At the low-voltage end of a mine transformer, flexible copper tails rise from the bars to their bushings. They need a crosspiece to be lashed to, so that a short circuit can't throw them about. Each transformer has two, 134 mm apart in height, so we need 600 a year.

The crosspiece lies level across two upright posts. Their axes are 86 mm to either side of the middle, each post is 40 mm wide, and each offers one hole for an M8 bolt.

The tails are 14 mm thick and lie against the same face as the posts. From the middle, the lower crosspiece holds them at −5, +20 and +138 mm, the upper one at −138, +50 and +138 mm. A fault can load one tail with about 100 N in any direction.

The tails are live at up to 1,200 V. The air is dry, and a coil stands about 55 mm behind, with windings that may reach 160 °C.

One length has to suit both heights, so the widest tails set it. Those at 138 mm reach out to 145 mm. I make the arm 320 mm long, which leaves 15 mm beyond them for the lashing to hold on.

It is sawn from a 50 × 20 mm strip of G10 laminate, which keeps the tails insulated from each other and from the frame. Two 9 mm holes, 172 mm apart, match the posts. One bolt at each is enough, because the two together already stop the arm from turning.

The worst bending comes from a tail pulling straight off the face at 138 mm, which is 52 mm outside the bolt. With the hole taken out, the section there is 41 × 20² / 6 = 2,730 mm³, so 100 N gives 1.9 MPa.

The edges are plain and nothing is routed. The laminate's heat grade remains to be proved in the heat run, since the coil is so close.

The part in OpenSCAD (millimetres):

```openscad
// Tail arm. Two lie across the posts at the LV end; the tails are lashed to them as they rise to their studs.

$fn = 96;

CORE_STEPS = [[180, 30], [160, 51], [135, 66], [100, 81], [60, 90]];  // width of the sheets, and how far their packet reaches from the middle
TIE_T = 5;
TIE_STRIP_T = 1;
STANDOFF_D = 20;
LEAD_POST_T = 20;
LEAD_ARM_W = 50;
TAIL_ARM_L = 320;
CLEAR_8 = 9;
CORE_HALF = CORE_STEPS[len(CORE_STEPS) - 1][1];
TIE_Y = CORE_HALF + TIE_STRIP_T;
CLAMP_Y = TIE_Y + TIE_T;
TAIL_POST_Y = CLAMP_Y - STANDOFF_D / 2;
TAIL_ARM_HOLES = [[-TAIL_POST_Y, 0], [TAIL_POST_Y, 0]];
length = TAIL_ARM_L;
width = LEAD_ARM_W;
thickness = LEAD_POST_T;
holes = TAIL_ARM_HOLES;
d = CLEAR_8;
eps = 0.01;

difference() {
    translate([-length / 2, -width / 2, 0])
        cube([length, width, thickness]);
    for (p = holes)
        translate([p[0], p[1], -eps])
            cylinder(d = d, h = thickness + 2 * eps);
}
```
